Hold a 300 mm wafer, 0.775 mm thick, flat by its back with vacuum at 300 mbar absolute, on a platform that rises and falls for focusing. Taking the platform's top centre as datum, six M4 screws hold the chuck at radius 120, every 60° from 40°; 4 mm dowels stand 4 mm high at 10 and 170° on that radius; vacuum arrives there at 110° inside an O-ring whose groove is 12 mm across. Three 6 mm lift pins pass at radius 105 and 30, 150 and 270°. Gripper fingers up to 3.5 mm thick reach 10 mm under the wafer's edge around 40, 160 and 280°, each within 60° of arc. The wafer may lie up to 15 mm above the platform, the load is 80 N, and the chuck is removed from above for cleaning in a clean room. We need 100 a year.

Flatness comes from the seat as much as from the top. The chuck touches the platform only on a ring, 110 to 130 mm in radius and 1 mm proud, with the screws on its centre line; the rest can't rock on a speck.

The disc is 301 mm across, just beyond the wafer. Its 10.5 mm thickness holds finger openings 7.5 mm deep with a 3 mm flange below. They start at 134 mm radius, which gives 16 mm of reach and still leaves a 4 mm land outside the last vacuum groove, at 129 mm. Four ring grooves, 2 x 0.5 mm, are joined by three radial ones, and the 3 mm port opens into one of these.

Screw heads lie 2 mm below the surface. Dowel holes are 4.15 mm, so the chuck drops on by hand. Two slim lugs with 2.5 mm holes stand at the rim.

6061-T6 is turned, milled, relieved and lapped, then hard anodised against wear and lapped again.

CAD program (CadQuery, mm):

```python
"""Chuck. z = 0 is the disc's underside, 1 mm above the platform's top; the seat reaches down to z = -1."""

from math import cos, hypot, radians, sin

import cadquery as cq

CLEAR = {2.5: 2.9, 3: 3.4, 4: 4.5, 5: 5.5, 6: 6.6}  # clearance holes
GUIDE_ANGLES = (30, 150, 270)
SEAT_R = 5.5
PIN_HOLE_D, PIN_R = 8, 105  # ways for the host's lift pins
OUTER_RING = (120, 18)
CHUCK_D, CHUCK_T, CHUCK_GAP = 301, 10.5, 1
LUG_ANGLE, LUG_R, LUG_W, LUG_ROOT, LUG_TIP, LUG_HOLE_R, LUG_HOLE_D = -140, 161, 7, 5.5, 1.5, 157, 2.5
RELIEF_SPAN, RELIEF_DEPTH = 73, 7.5  # openings for a gripper under the wafer's edge
RELIEF_R, CHUCK_SEAT, CHUCK_BORE, CHUCK_BORE_DEPTH = 134, (110, 130), 8, 6
GROOVE_RADII, GROOVE_W, GROOVE_DEPTH, GROOVE_ANGLE = (30, 60, 90, 129), 2, 0.5, 110
PORT_D = 3
DOWEL_D, DOWEL_L, DOWEL_IN, DOWEL_PLAY, DOWEL_ANGLES = 4, 12, 8, 0.15, (10, 170)  # the chuck fits one way only


def polar(r, angle):
    return r * cos(radians(angle)), r * sin(radians(angle))


def ring(r, count, start=0):
    return [polar(r, start + 360 * i / count) for i in range(count)]


def turned(body, angle):
    return body.rotate((0, 0, 0), (0, 0, 1), angle)


PORT, *DOWELS = [polar(OUTER_RING[0], a) for a in (GROOVE_ANGLE, *DOWEL_ANGLES)]
PIN_HOLES = [polar(PIN_R, a) for a in GUIDE_ANGLES]
CHUCK_SCREWS, LUG_HOLES = ring(OUTER_RING[0], 6, LUG_ANGLE), ring(LUG_HOLE_R, 3, LUG_ANGLE)[:2]


def chuck_blank():
    lug = (
        cq.Workplane("XY")
        .box(LUG_R, LUG_W, CHUCK_T, centered=(False, True, False))
        .edges("|Z and >X")
        .fillet(LUG_TIP)
    )
    blank = cq.Workplane("XY").circle(CHUCK_D / 2).extrude(CHUCK_T)
    for angle in (LUG_ANGLE, LUG_ANGLE + 120):
        blank = blank.union(turned(lug, angle))
    # both lugs lie on the -Y side, away from the disc's seam
    return (
        blank.edges("|Z")
        .filter(lambda e: e.Center().y < -1 and hypot(e.Center().x, e.Center().y) < CHUCK_D / 2 + 0.1)
        .fillet(LUG_ROOT)
    )


def chuck_relief():
    half = RELIEF_SPAN / 2
    return (
        cq.Workplane("XY", origin=(0, 0, CHUCK_T))
        .moveTo(*polar(RELIEF_R, -half))
        .lineTo(*polar(LUG_R, -half))
        .threePointArc((LUG_R, 0), polar(LUG_R, half))
        .lineTo(*polar(RELIEF_R, half))
        .threePointArc((RELIEF_R, 0), polar(RELIEF_R, -half))
        .close()
        .extrude(-RELIEF_DEPTH)
        .edges("|Z")
        .fillet(SEAT_R)
    )


top = cq.Workplane("XY", origin=(0, 0, CHUCK_T))
seat = cq.Workplane("XY").circle(CHUCK_SEAT[1]).circle(CHUCK_SEAT[0]).extrude(-CHUCK_GAP)
chuck = chuck_blank().union(seat)

relief = chuck_relief()
for i in range(3):
    chuck = chuck.cut(turned(relief, LUG_ANGLE + 60 + 120 * i))

for r in reversed(GROOVE_RADII):
    chuck = chuck.cut(top.circle(r + GROOVE_W / 2).circle(r - GROOVE_W / 2).extrude(-GROOVE_DEPTH))
spoke = top.center(GROOVE_RADII[-1] / 2, 0).rect(GROOVE_RADII[-1], GROOVE_W).extrude(-GROOVE_DEPTH)
for i in range(3):
    chuck = chuck.cut(turned(spoke, GROOVE_ANGLE + 120 * i))

dowel_holes = (
    cq.Workplane("XY")
    .pushPoints(DOWELS)
    .circle((DOWEL_D + DOWEL_PLAY) / 2)
    .extrude(DOWEL_L - DOWEL_IN, both=True)
)
chuck = (
    chuck.cut(dowel_holes)
    .copyWorkplane(top)
    .pushPoints([PORT])
    .hole(PORT_D)
    .pushPoints(CHUCK_SCREWS)
    .cboreHole(CLEAR[4], CHUCK_BORE, CHUCK_BORE_DEPTH)
    .pushPoints(PIN_HOLES)
    .hole(PIN_HOLE_D)
    .pushPoints(LUG_HOLES)
    .hole(LUG_HOLE_D)
)

result = chuck
```
